This link of a table-top robot arm joins a cast elbow to the first wrist joint, whose shoulders face each other 145 mm apart on one axis, and it carries three cable cores of about 2 mm inside. Each neighbour offers a spigot of 57.97 mm, 9.5 long and bored 48, with a 2 mm pin standing out 2.5 on a 53 mm circle (at 0° on the elbow, at 180° on the wrist) and eight radial M2.5 threads 6.25 from the shoulder, the first 22.5° from the pin; the skins there are about 69 mm across. The elbow drive bends the link with up to 90 N m at the elbow end, the arm should be light and is wiped down wet, and 200 are needed a year.

Bending sets the section and mass argues for a slim one. I turn it from 6061 tube and paint it, since everything but the holes is round. The waist is Ø47 with a 2.75 mm wall: its section modulus is 4.0 cm³, so even the full 90 N m gives under 23 MPa. The ends flare at 45° to Ø70 to meet the neighbours' skins.

Each end has a Ø58 socket 10 deep, half a millimetre more than the spigot, so that the shoulders meet first. The pin holes lie on opposite sides, as the neighbours' pins do. The eight radial screws sit in Ø5 counterbores with 1.8 mm of wall under their heads. A groove of Ø67, 5.5 wide, runs over them for a rubber band, and the heads end 0.2 below its floor. At the elbow end the screws alone are too weak for the bending, so that socket is also bonded. The wrist's spigot goes in with flange sealant, since its shoulder alone would let water through to the cables when the arm is wiped down.

CAD program (CadQuery, mm):

```python
"""Forearm. z runs from the elbow's shoulder to the wrist's, and x points to the elbow's pin.

Of the wrist joint's many sizes below, only those of its skin, branch, spigot, pin, radial screws and band shape this part.
"""

import cadquery as cq

FOREARM = 250  # the elbow's axis to the first wrist joint's
CLEAR = {2.5: 2.9, 3: 3.4, 4: 4.5, 6: 6.6}
EDGE, LEAD_IN = 0.3, 0.5  # chamfers
PIN_ROOM = 2.4
GAP = 0.5  # between pieces that pass each other


class JointSize:
    """The levels of a neighbouring joint, in its own axes and not the forearm's: z runs along its barrel, x along the branch that bears the spigot."""

    def __init__(self):
        self.screw_line = self.strip + self.band_wide / 2  # radial screws, from the spigot's shoulder
        self.socket_deep = self.spigot_long + GAP
        self.seat_d = self.groove_d - 2 * self.link_screw - 0.4  # under the heads of the radial screws
        self.pin_circle = (self.spigot_d + self.spigot_bore) / 2


class Small(JointSize):
    d, branch = 70, 45
    band_wide, strip = 5.5, 3.5
    groove_d = 67
    spigot_d, spigot_bore, spigot_long, link_count, link_screw, pin = 58, 48, 9.5, 8, 2.5, (2, 8)


SMALL = Small()
FORE_WAIST = (47, 2.75, (22, 17), 16, 6)
ELBOW_OUT = 60
FORE_LONG = FOREARM - ELBOW_OUT - SMALL.branch


def socket_holes(j, pin_angle=0):
    """Counterbored radial holes under the band, and the hole that the locating pin enters."""
    screw = (
        cq.Workplane("YZ").circle(j.link_screw).extrude(6)
        .union(cq.Workplane("YZ").circle(CLEAR[j.link_screw] / 2).extrude(-4))
        .val()
    )
    screws = (
        cq.Workplane("XY", origin=(0, 0, j.screw_line))
        .polarArray(j.seat_d / 2, 180 / j.link_count, 360, j.link_count)
        .eachpoint(lambda place: screw.moved(place), useLocalCoordinates=True)
    )
    return (
        cq.Workplane("XY", origin=(0, 0, j.socket_deep))
        .moveTo(j.pin_circle / 2, 0)
        .circle((j.pin[0] + 0.1) / 2)
        .extrude(PIN_ROOM)
        .rotate((0, 0, 0), (0, 0, 1), pin_angle)
        .union(screws)
    )


def arm_outline(j, waist, long):
    """The points (r, z) of the turned outline, before the flares are rounded."""
    d, wall, (near, far), *_ = waist
    band_top, fall = j.strip + j.band_wide, (j.d - d) / 2  # the flares fall at 45 degrees

    def outside(flare):
        return [
            (j.d / 2 - EDGE, 0),
            (j.d / 2, EDGE),
            (j.d / 2, j.strip),
            (j.groove_d / 2, j.strip),
            (j.groove_d / 2, band_top),
            (j.d / 2, band_top),
            (j.d / 2, flare),
            (d / 2, flare + fall),
        ]

    def inside(flare):
        return [
            (j.spigot_d / 2 + LEAD_IN, 0),
            (j.spigot_d / 2, LEAD_IN),
            (j.spigot_d / 2, j.socket_deep),
            (j.spigot_bore / 2, j.socket_deep),
            (j.spigot_bore / 2, flare + 4),
            (d / 2 - wall, flare + fall),
        ]

    def turned(points):
        return [(r, long - z) for r, z in points]

    return outside(near) + turned(outside(far))[::-1] + turned(inside(far)) + inside(near)[::-1]


def flare_edges(r, low, high):
    """Picks the circles of radius r between two levels."""
    return lambda e: e.geomType() == "CIRCLE" and abs(e.radius() - r) < 0.01 and low < e.Center().z < high


j = SMALL
waist = FORE_WAIST
long = FORE_LONG
far_pin = 180

d, wall, (near, far), outer, inner = waist

result = (
    cq.Workplane("XZ")
    .polyline(arm_outline(j, waist, long))
    .close()
    .revolve(360, (0, 0, 0), (0, 1, 0))
    .edges()
    .filter(flare_edges(j.d / 2, near - 1, long - far + 1))
    .fillet(outer)
    .edges()
    .filter(flare_edges(d / 2, near, long - far))
    .fillet(inner)
    .cut(socket_holes(j))
    .cut(socket_holes(j, far_pin).rotate((0, 0, 0), (1, 0, 0), 180).translate((0, 0, long)))
)
```
